This is the wetted tip of a syringe plunger that runs in a glass bore of 10.3 mm, over 60 mm at up to 60 mm/s, and holds 6.8 bar. It fits over the head of a steel rod, which must stay dry: this widens at a shoulder from 7.5 to 8.38 mm, with two 8.7 mm barbs that start 1.2 and 2.9 mm up, then 8.7 mm across from 4.6 mm up to a 118° cone at 9.5 mm, and has a groove 6.5 mm across, centred 8.2 mm from the rod's shoulder, for an O-ring of 1.5 mm cord. The barrel's closed end is a 120° cone with a 1.2 mm outlet, 8.5 mm wide at its mouth and set in a flat ring, and little liquid may remain there. Filling pulls the tip with about 50 N. Reagents are aqueous, acid or alkaline; 1,200 a year go into new pumps.

PTFE runs dry on glass and bears the reagents, but it creeps, so its own grip on the glass fades. I make the tip a thin cap and let the rod's O-ring press from inside. Over the ring the wall is 0.5 mm, thin enough to follow. The 8.8 mm bore there squeezes the cord from 1.5 to 1.15 mm, or 23 %.

Six lips, 10.38 mm across, start with 0.08 mm of grip. They are 0.4 mm wide and 1 mm apart, and the ring lies under the second and third.

The front is a 120° cone with a 1.2 mm flat, which matches the barrel's cone and leaves little liquid. Under the flat ring the gap widens by up to 0.5 mm at the rim, which adds only 7 µL. The bore ends in a drill's point, so the rod's cone backs the tip against pressure. Undercuts take the barbs and the head's shoulder, which share the pull of filling.

The cap is turned from rod, 12.5 mm long, with lips and bore in one chucking, so that the thin wall stays even.

The model, in CadQuery:

```python
"""Plunger seal. A thin cap over the rod's head; the O-ring lies under its second and third lips.
z = 0 is the flat tip; the rear face, at z = -12.5, lies level with the rod's shoulder, and barbs, head and undercuts are counted up from there."""

import math
import cadquery as cq

LEAD_IN = 0.4
PASSAGE_D = 1.2
BORE_D = 10.3
TIP_SLOPE = 30
SEAL_L, SEAL_ROOT_D, SEAL_RIBS, SEAL_RIB_PITCH, SEAL_RIB_W, SEAL_GRIP = 12.5, 9.8, 6, 1, 0.4, 0.08
PLUNGER_TIP_D = 8.3
PLUNGER_TIP_L = 9.6
NOSE_ANGLE = 118
SEAL_BORE = 8.8
HEAD_Z = 4.6
BARBS = (1.2, 2.9)
SEAL_UNDERCUTS = [*[(z, z + 1) for z in BARBS], (HEAD_Z, PLUNGER_TIP_L)]  # for barbs and head


def tip_drop(r):
    """How far the plunger's cone lies under its flat tip."""
    return (r - PASSAGE_D / 2) * math.tan(math.radians(TIP_SLOPE))


def nose_height(r):
    """The cone of the plunger rod's head, over the seal's rear face."""
    return PLUNGER_TIP_L + (PLUNGER_TIP_D / 2 - r) / math.tan(math.radians(NOSE_ANGLE / 2))


def turned(*points):
    """A half section, as (radius, z), revolved about the z axis."""
    return cq.Workplane("XZ").polyline(points).close().revolve(360, (0, 0, 0), (0, 1, 0))


def ring(r0, r1, z0, z1):
    """A turned rectangle between given edges."""
    return turned((r0, z0), (r1, z0), (r1, z1), (r0, z1))


def seal_grooves():
    """The upper edge of each groove between the seal's lips, under its tip."""
    return [-tip_drop(BORE_D / 2) - SEAL_RIB_W - k * SEAL_RIB_PITCH for k in range(SEAL_RIBS)]


lip, root, skirt = (BORE_D + SEAL_GRIP) / 2, SEAL_ROOT_D / 2, seal_grooves()[-1]
seal = turned((0, 0), (PASSAGE_D / 2, 0), (lip, -tip_drop(lip)), (lip, skirt), (root, skirt), (root, -SEAL_L), (0, -SEAL_L))
for z in seal_grooves()[:-1]:
    seal = seal.cut(ring(root, lip, z - SEAL_RIB_PITCH + SEAL_RIB_W, z))

# seat for the rod's head, with a lead-in and a conical floor
r = PLUNGER_TIP_D / 2
seal = seal.cut(
    turned(
        (0, -SEAL_L),
        (r + LEAD_IN, -SEAL_L),
        (r, LEAD_IN - SEAL_L),
        (r, PLUNGER_TIP_L - SEAL_L),
        (0, nose_height(0) - SEAL_L),
    )
)
for start, end in SEAL_UNDERCUTS:
    seal = seal.cut(ring(0, SEAL_BORE / 2, start - SEAL_L, end - SEAL_L))

result = seal
```
